Our robot must swing a little past half a turn both ways, so its end stop has to move aside. You are designing the moving piece. It pivots on a shoulder screw, 20 mm across, with 20.25 mm between seat and head, 385 mm from the swing axis. A round buffer, 56 mm across, travels round that axis at 268 mm radius; it hangs from 26 to 1 mm above your seat. Two cast abutments start 62 mm either side of the centre line and 33 to 89 mm from the pivot towards the axis, with 14 mm corners. Those are the sizes at their foot, 6 mm below your seat; they rise to 22 mm above it and lean back 14° all round.

The buffer must push the piece over from wherever it was left and stop against it just past half a turn. At the drive's peak it pushes with 37 kN. Dust everywhere, no greasing. 400 a year.

What matters is where the forces meet. A bar 36 mm wide reaches the abutment at 29°, touching about 102 mm from the pivot. The buffer presses about 108 mm out on the other flank. Its 37 kN runs along its path, 31° off square to that flank, so the flank takes 37 / cos 31° = 43 kN. The bar is squeezed rather than bent: 43 kN × 6 mm / 4,104 mm³ = 63 MPa. The buffer stops about 2.5° past half a turn.

The abutment leans back, so it bears on the bar's lower edge, which will bruise, and pushes the bar up with 46 kN × tan 14° = 11 kN. Friction of 0.13 on both flanks holds that down; dry iron and the rubber buffer give more.

The bar reaches 160 mm from the pivot and tapers from 120 mm to a point 10 mm wide. At 29° the point lies 257 mm from the swing axis, inside the buffer's 268 mm path, so the buffer always meets a flank. A square end would put its corner right on that path and could jam.

I cut it from 20 mm S355 plate and face both sides to 19 mm. That leaves 1.25 mm of end play under the screw head, and the hole is 0.3 mm over size, so dust does not seize it. The pivot end is widened to 52 mm round the hole.

The part in FreeCAD (millimetres):

```python
"""Stop lever."""

import math
import FreeCAD as App
import Part
from FreeCAD import Vector


def both_sides(half):
    return half + [(u, -v, r) for u, v, r in reversed(half)]


LEVER_LENGTH = 160
LEVER_W = 36
LEVER_T = 19
LEVER_PIN = 20
LEVER_FLANK, LEVER_TIP = 120, 10  # the pointed tip stays inside the circle of the buffer's centre, so the buffer turns the lever from wherever it was left


def figure(corners):
    """Face with the given corners (x, y, radius), each one rounded."""
    points = [Vector(u, v, 0) for u, v, r in corners]
    arcs = []
    for i, (u, v, radius) in enumerate(corners):
        corner = points[i]
        back = (points[i - 1] - corner).normalize()
        ahead = (points[(i + 1) % len(points)] - corner).normalize()
        inward = (back + ahead).normalize()
        half_angle = back.getAngle(ahead) / 2
        setback = radius / math.tan(half_angle)
        middle = corner + inward * (radius / math.sin(half_angle) - radius)
        arcs.append((corner + back * setback, middle, corner + ahead * setback))

    edges = []
    for i, (start, middle, end) in enumerate(arcs):
        edges.append(Part.Arc(start, middle, end).toShape())
        edges.append(Part.LineSegment(end, arcs[(i + 1) % len(arcs)][0]).toShape())
    return Part.Face(Part.Wire(edges))


outline = both_sides([(-LEVER_LENGTH, LEVER_TIP / 2, 6), (-LEVER_FLANK, LEVER_W / 2, 30), (-34, LEVER_W / 2, 20), (-14, 26, 20), (26, 26, 25)])

piece = figure(outline).extrude(Vector(0, 0, LEVER_T))
hole = Part.makeCylinder((LEVER_PIN + 0.3) / 2, LEVER_T + 2, Vector(0, 0, -1))

result = piece.cut(hole)
Part.show(result)
```
